- Lug through which a linear actuator lifts a robot's boom. There is one under each of two boom rails.
- Datum: the actuator pin's axis, 10 mm in diameter, lying across the rail.
- The rod's eye is 20 mm wide, with a 6.1 mm slot that straddles the lug.
- A steel pad on the rail is the seat, 14.5 mm from the pin's axis. It is 23 mm wide and reaches from 13 mm behind the pin to 44 mm ahead of it, toward the boom's tip.
- The push is 1,500 N toward the tip, leaning 10 to 16 degrees into the rail as the boom moves.
- Joined to the pad for good; two a year.

The push runs almost along the rail, so it tries to roll the lug over its front edge. I answer with a long foot: from 11 mm behind the pin to 42 mm ahead, which leaves 2 mm of pad at each end for the weld. About 1,480 N at 14.5 mm makes 21 N m, and on a foot of 5 x 53 mm that is only 9 MPa.

The plate is 5 mm S355 and has 0.55 mm of air on each side in the eye's slot. The pin bears on it with 1,500 / (10 x 5) = 30 MPa. An 11 mm radius round the 10.2 mm hole leaves 5.9 mm of metal, and a straight flank runs from it down to the foot's front end.

Laser cutting gives outline and hole in one pass. The lug is then tumbled, welded and powder coated with the boom.

The model, in build123d:

```python
"""Shoulder tab, drawn upside down: its foot lies toward -y. The pin's axis is z, and x points to the boom's tip."""

import math
from collections import namedtuple
from build123d import *

def sin(degrees):
    return math.sin(math.radians(degrees))


def cos(degrees):
    return math.cos(math.radians(degrees))


def polar(radius, degrees, centre=(0, 0)):
    return centre[0] + radius * cos(degrees), centre[1] + radius * sin(degrees)


Section = namedtuple("Section", "w h wall r")
TRUSS_TUBE = Section(25, 25, 1.5, 2)
HALF = TRUSS_TUBE.w / 2
PLATE = 5
TAB_R = 11
TAB_HOLE = 10.2
SHOULDER_TAB_AT = (608, -31)
SADDLE = 4


def outline(points, radius=0):
    """A flat outline, whose corners stay sharp unless a radius is given."""
    area = sum(a[0] * b[1] - a[1] * b[0] for a, b in zip(points, [*points[1:], points[0]]))
    with BuildSketch() as sketch:
        Polygon(*(points if area > 0 else points[::-1]), align=None)
        if radius:
            fillet(sketch.vertices(), radius)
    return sketch.sketch


height = -SHOULDER_TAB_AT[1] - HALF - SADDLE
flare = 42

with BuildPart() as part:
    with BuildSketch():
        Circle(TAB_R)
        add(outline([(-TAB_R, 0), (-TAB_R, -height), (flare, -height), (flare, 3 - height), polar(TAB_R, 45 if flare > TAB_R else 0)]))
        Circle(TAB_HOLE / 2, mode=Mode.SUBTRACT)
    extrude(amount=PLATE)

result = part.part
```
